This cover closes the top, the back and the rear underside of a robot's head, behind a touch screen that gives off 10 W.

From the lower edge of the head's face, with y to the rear and z up:
- The head's outer planes meet at (377, 20) below and (318, 325) above, and the top meets the face at (0, 275). The corners are rounded to 50 below and 60 above.
- The cover fits between two side walls, 444 mm apart inside, whose front corners are cut off by 23 mm facets. It slides in from the rear.
- A fixed floor ends at y = 294.6.
- Glued blocks under the back take four 4.2 mm screws with 12 mm washers, 190 mm either side of the middle, 90 and 235 mm up the back from its lower corner. The blocks may be 1 mm out of place.
- Two more glued blocks, one on each side wall, lie under the top at y = 51. The front of the top rests on them.
- It is wiped often and must come off for service.
- 20 a year, no moulding tool.

Top, back and underside are three flats joined by two round corners, all with straight bend lines. One 4 mm ABS sheet, routed to its outline and bent hot over a form, makes them without a mould or a seam. It is not laser-cut, as ABS melts at the edge and gives off hydrogen cyanide.

The sheet is 443.4 mm wide, which leaves 0.3 mm to each side wall. The bends are 50 and 60 mm outside, so the cover follows the walls' own corners. At the front its corners are cut to the facets, and below it stops 0.9 mm short of the fixed floor.

The four screw holes are 7 mm for 4.2 mm screws. That gives 1.4 mm of play every way, enough for a block that is 1 mm off, and the 12 mm washers still cover the holes.

Warm air from the screen rises, so the vents are high on the back: four slots of 140 x 5 mm, 12 mm apart. There they lie out of sight from the front. Drips on the flat of the top run forward, away from them, but to the open joint behind the face. It is 0.9 mm wide, and what gets in there falls on the screen. The back leans 11° forward, so the slots slope inward, and what runs down over the rear bend can get in too. Top and back must be wiped with a damp cloth, and not sprayed.

CAD program (FreeCAD, mm):

```python
"""Hood. Top and back of the head."""

import math
import FreeCAD as App
import Part
from FreeCAD import Vector

SKIN = 4  # ABS sheet of all covers
BLOCK_SCREW = 32  # from the wall
BLOCK_HOLE = 7
HEAD_W, HEAD_H, HEAD_D = 452, 275, 377
HEAD_Y, HEAD_Z = -221, 998  # lower edge of the face
HEAD_FACET, HEAD_BEND_R = 23, 6
HEAD_TOP_RISE, HEAD_FLOOR_RISE, HEAD_BACK_LEAN = 9, 3, 11
HEAD_TOP_R, HEAD_LOW_R = 60, 50
HEAD_SPLIT_Y = 74  # where floor and hood meet
HOOD_SCREW_V = (90, 235)
SIDES = (-1, 1)  # the robot's right, its left
FAR = 2000


def slanted(origin, rise):
    """A plane across the robot that rises at that angle from +y toward +z."""
    return App.Placement(Vector(*origin), App.Rotation(Vector(1, 0, 0), rise))


def height_on(plane, y):
    normal = plane.Rotation.multVec(Vector(0, 0, 1))
    return plane.Base.z - (y - plane.Base.y) * normal.y / normal.z


def meeting(a, b):
    """y and z of the line in which two planes across the robot meet."""
    along = a.Rotation.multVec(Vector(0, 1, 0))
    normal = b.Rotation.multVec(Vector(0, 0, 1))
    p = a.Base + along * ((b.Base - a.Base).dot(normal) / along.dot(normal))
    return p.y, p.z


HEAD_TOP = slanted((0, HEAD_Y, HEAD_Z + HEAD_H), HEAD_TOP_RISE)
HEAD_FLOOR = slanted((0, HEAD_Y, HEAD_Z), HEAD_FLOOR_RISE)
HEAD_BACK = slanted((0, HEAD_Y + HEAD_D, height_on(HEAD_FLOOR, HEAD_Y + HEAD_D)), 90 + HEAD_BACK_LEAN)
HEAD_CORNERS = [meeting(HEAD_FLOOR, HEAD_BACK), meeting(HEAD_TOP, HEAD_BACK)]
HEAD_BLOCK_X = HEAD_W / 2 - SKIN - BLOCK_SCREW


def outline(points, radii):
    """A polygon; radii gives {index of a corner: radius}."""
    corners = []
    for k, p in enumerate(points):
        if k not in radii:
            corners.append((p,))
            continue
        r = radii[k]
        a = (points[k - 1] - p).normalize()
        b = (points[(k + 1) % len(points)] - p).normalize()
        half = a.getAngle(b) / 2
        setback = r / math.tan(half)
        middle = p + (a + b).normalize() * (r / math.sin(half) - r)
        corners.append((p + a * setback, middle, p + b * setback))
    edges = []
    for corner, following in zip(corners, corners[1:] + corners[:1]):
        if len(corner) == 3:
            edges.append(Part.Arc(*corner).toShape())
        edges.append(Part.LineSegment(corner[-1], following[0]).toShape())
    return Part.Face(Part.Wire(edges))


def folded(points, t, inside):
    """Section of a sheet t thick that lies left of the line through points (y, z), with one inside radius for each bend to the left."""
    line = [Vector(0, y, z) for y, z in points]
    lefts = [Vector(1, 0, 0).cross((b - a).normalize()) for a, b in zip(line, line[1:])]
    other = [p + (a + b) * (t / (1 + a.dot(b))) for p, a, b in zip(line, [lefts[0], *lefts], [*lefts, lefts[-1]])]
    radii = {}
    for k, r in enumerate(inside, 1):
        radii[k] = r + t
        radii[2 * len(line) - 1 - k] = r
    return outline(line + other[::-1], radii)


def head_plan(inset=0):
    """The head from above, from its face backward: half of it, then the other."""
    x, facet = HEAD_W / 2 - inset, HEAD_FACET - inset * (2 - math.sqrt(2))
    half = [(x - facet, inset), (x, inset + facet)]
    return [(-u, y) for u, y in half[::-1]] + half


def head_infill(rise, rear, gap):
    """What fits between the head's side walls and behind its face, in a plane that rises from the face."""
    plan = [Vector(x, (y + 0.6) / math.cos(math.radians(rise)), 0) for x, y in head_plan(SKIN + gap)]
    rear_corners = [Vector(plan[-1].x, rear, 0), Vector(plan[0].x, rear, 0)]
    return outline(plan + rear_corners, dict.fromkeys(range(4), HEAD_BEND_R))


def slot(length, width, y):
    """A slot along x, centred at that y."""
    x, r = (length - width) / 2, width / 2
    return Part.Face(Part.Wire([
        Part.LineSegment(Vector(-x, y - r, 0), Vector(x, y - r, 0)).toShape(),
        Part.Arc(Vector(x, y - r, 0), Vector(x + r, y, 0), Vector(x, y + r, 0)).toShape(),
        Part.LineSegment(Vector(x, y + r, 0), Vector(-x, y + r, 0)).toShape(),
        Part.Arc(Vector(-x, y + r, 0), Vector(-x - r, y, 0), Vector(-x, y - r, 0)).toShape(),
    ]))


def thick(face, amount):
    """A face in XY extruded by amount each way."""
    return face.translated(Vector(0, 0, -amount)).extrude(Vector(0, 0, 2 * amount))


section = [(HEAD_SPLIT_Y + 0.5, height_on(HEAD_FLOOR, HEAD_SPLIT_Y + 0.5)), *HEAD_CORNERS, (HEAD_Y, HEAD_Z + HEAD_H)]
half_width = HEAD_W / 2 - SKIN - 0.3
profile = folded(section, SKIN, (HEAD_LOW_R - SKIN, HEAD_TOP_R - SKIN))
hood = profile.translated(Vector(-half_width, 0, 0)).extrude(Vector(2 * half_width, 0, 0))

front = Part.makeBox(2 * HEAD_W, 2 * HEAD_FACET + 10, 4 * SKIN, Vector(-HEAD_W, -10, -2 * SKIN))
front = front.cut(thick(head_infill(HEAD_TOP_RISE, FAR, 0.3), 2 * SKIN))
hood = hood.cut(front.transformed(HEAD_TOP.toMatrix()))

openings = [
    Part.makeCylinder(BLOCK_HOLE / 2, 4 * SKIN, Vector(side * HEAD_BLOCK_X, v, -2 * SKIN))
    for side in SIDES for v in HOOD_SCREW_V
]
for k in range(4):
    openings.append(thick(slot(140, 5, HOOD_SCREW_V[1] - 30 + 12 * (k - 1.5)), 2 * SKIN))  # vents
for opening in openings:
    hood = hood.cut(opening.transformed(HEAD_BACK.toMatrix()))

result = hood.removeSplitter()
Part.show(result)
```
